Where two coils of different phases cross outside a generator's stator, a cord 2.5 mm wide is tied round both and pulls them together. Put something between them there, so that the enamel is not the only insulation.

The coil ends lie in two layers about the shaft axis. The inner layer's outer face is at 66.1 mm radius, the outer layer's inner face at 67.1 mm. Both run from 6 to 20 mm beyond the core's end. Their flat faces overlap over about 6 mm round the shaft; past that, the coils' ends are rounded. Below 6 mm the bundles of wire spread as they leave their slots, and each reaches 2.5 mm past its own layer towards the other. Links between coils pass over the top at 20 mm, so nothing may stand higher.

About 60 V lies between the phases, twice that if the turbine runs away. Varnish soaks the whole winding later, and the insulation must suit class F, 155 °C. There are 18 crossings at each end of the machine: 108,000 pieces a year, tucked in by hand.

The gap between the layers is 1 mm before the cord is pulled tight, so the separator must be thin and must bend with the coils. Aramid paper of 0.25 mm does that, stands 155 °C and takes up varnish. A plain rectangle is cut from the roll on a steel-rule die.

It is 14 mm high, the full height of the coil ends from 6 to 20 mm, so the two layers are parted over their whole height while the links above stay free.

Paper alone would not part the coils at the foot of the crossing. There each bundle, as it leaves its slot, reaches 1.5 mm or more under the other coil, and only enamel would lie between them. A taller paper would run into the bundles. The winding has no other insulation there yet. So its designer is asked to change this before any winding is made, and to have each bundle wrapped in glass tape 0.1 mm thick, half-lapped, from its slot round the bend into the coil end, until the paper overlaps it, as its coil is laid. The tape is drawn tight, so that the coil end grows no higher than 20 mm. It lies 0.2 mm thick, which the 1 mm between the layers takes beside the paper, and it costs 72 wraps by hand on each machine.

It is 10 mm wide. The layers' flat faces overlap over about 6 mm of that, which leaves 2 mm of paper on each side for a piece that was tucked in slightly off centre. Past the paper, the inner coil's rounded end stands only 0.5 mm off the outer coil, where that one bends inward, and the cord draws them closer. The paper does not part them there; the tape round the bend must.

The model, in build123d:

```python
"""Phase paper. The origin is its middle, 13 mm beyond the core's end; x points away from the shaft axis, z runs along it."""

from build123d import *

LINER_T = 0.25
FLARE_TO = 6
COIL_H = 20
PAPER_W = 10

with BuildPart() as paper:
    Box(LINER_T, PAPER_W, COIL_H - FLARE_TO)

result = paper.part
```
